- Hose connection of a grapple's cylinder, fixed to the cylinder's end cap.
- Datum: the upper pin, with z along the cylinder. The cap is round, 95 mm outside, from z = 55 to 135.
- Two hoses with M18 × 1.5 studs (12 mm long, 24 mm hexagons) arrive from the pin's side, side by side.
- One line goes into the cap through an 8 mm hole at z = 110. The other leaves sideways at z = 112, 68 mm from the cylinder's axis, into a 12 mm pipe.
- The cylinder swings between two ears 96 mm apart.
- 300 bar, peaks of 345 bar; 26 L/min fed into either line. While the pipe's line is fed, 43 L/min return from the cap (80 mm bore, 50 mm rod).
- Knocks, rain and mud. It must never leak at the cap.
- 600 a year.

Both lines have to turn a corner in little space, so one solid block does it by crossed drillings. It is milled from S355 flat bar and welded to the cap, which leaves no seal there.

The block is 72 mm wide, well within the 96 mm between the ears, and 32 mm long, from z = 92 to 124. Its underside is hollowed to the cap's 95 mm and reaches down the flanks on two 5 mm feet.

The ports are 42 mm apart, so a spanner fits between the hexagons. One meets an 8 mm drilling that slants to the cap's axis. The other meets an 8 mm way to the side, with a socket 12.2 mm wide and 4 mm deep that holds the pipe for welding. At 26 L/min the oil runs at 8.6 m/s. The 43 L/min that return from the cap run at 14 m/s, which costs only a few bar over so short a way.

The thinnest outer wall, 6 mm beside a port thread, sees about 64 MPa at the bore at 300 bar and 73 MPa at the peaks, reckoned as a thick ring of 18 mm inside and 30 mm outside. Only 2.75 mm is left between the pipe's socket and the port's core hole, and 2 mm at the end of the port's thread, but this wall has oil on both sides.

The part in FreeCAD (millimetres):

```python
"""Port block."""

import FreeCAD as App
import Part
from FreeCAD import Vector
from math import hypot, radians, tan

SMALL_PORT = 18
SMALL_PITCH = 1.5
BARREL_D = 95
BLOCK_AT, BLOCK_L, BLOCK_W, BLOCK_TOP, BLOCK_FOOT = 92, 32, 72, 88, 36
BLOCK_PORT_X, BLOCK_PORT_Y = 68, 21
BLOCK_TAP, BLOCK_DRILL, OIL_AT, OIL_D = 13.5, 23, 110, 8
PIPE_D = 12
PIPE_AT = 112
PIPE_HOLE, PIPE_SOCKET, PIPE_WAY_D = PIPE_D + 0.2, 4, 8


def drilling(diameter, depth, point=140):
    """A drilled hole that runs from the origin up z and ends in the drill's point."""
    tip = Part.makeCone(diameter / 2, 0, diameter / 2 / tan(radians(point / 2)), Vector(0, 0, depth))
    return Part.makeCylinder(diameter / 2, depth).fuse(tip)


def tapping(size, depth, pitch, drilled):
    """A blind thread in its core hole, likewise."""
    thread = Part.makeCylinder(size / 2, depth)
    return drilling(size - pitch, drilled).fuse(thread).removeSplitter()


OIL_WAY = Vector(BLOCK_PORT_X, -BLOCK_PORT_Y, 0)


def make_block():
    block = Part.makeBox(BLOCK_TOP - BLOCK_FOOT, BLOCK_W, BLOCK_L, Vector(BLOCK_FOOT, -BLOCK_W / 2, 0))
    corners = [
        e for e in block.Edges
        if abs(e.CenterOfMass.x - BLOCK_TOP) < 0.01 and abs(e.CenterOfMass.z - BLOCK_L / 2) < 0.01
    ]
    block = block.makeFillet(3, corners)
    return block.cut(Part.makeCylinder(BARREL_D / 2, BLOCK_L + 2, Vector(0, 0, -1)))


def make_port_block():
    """One port opens into the cap under it, the other into the side pipe. z = 0 is the face with the ports, 92 mm from the upper pin."""
    oil = OIL_AT - BLOCK_AT
    piece = make_block()
    port = tapping(SMALL_PORT, BLOCK_TAP, SMALL_PITCH, BLOCK_DRILL)
    for side in (1, -1):
        piece = piece.cut(port.translated(Vector(BLOCK_PORT_X, side * BLOCK_PORT_Y, 0)))
    piece = piece.cut(Part.makeCylinder(OIL_D / 2, hypot(BLOCK_PORT_X, BLOCK_PORT_Y), Vector(0, 0, oil), OIL_WAY))
    pipe = Vector(BLOCK_PORT_X, BLOCK_W / 2, PIPE_AT - BLOCK_AT)
    inward = Vector(0, -1, 0)
    piece = piece.cut(Part.makeCylinder(PIPE_WAY_D / 2, BLOCK_W / 2 - BLOCK_PORT_Y, pipe, inward))
    piece = piece.cut(Part.makeCylinder(PIPE_HOLE / 2, PIPE_SOCKET, pipe, inward))
    return piece.removeSplitter()


result = make_port_block()
Part.show(result)
```
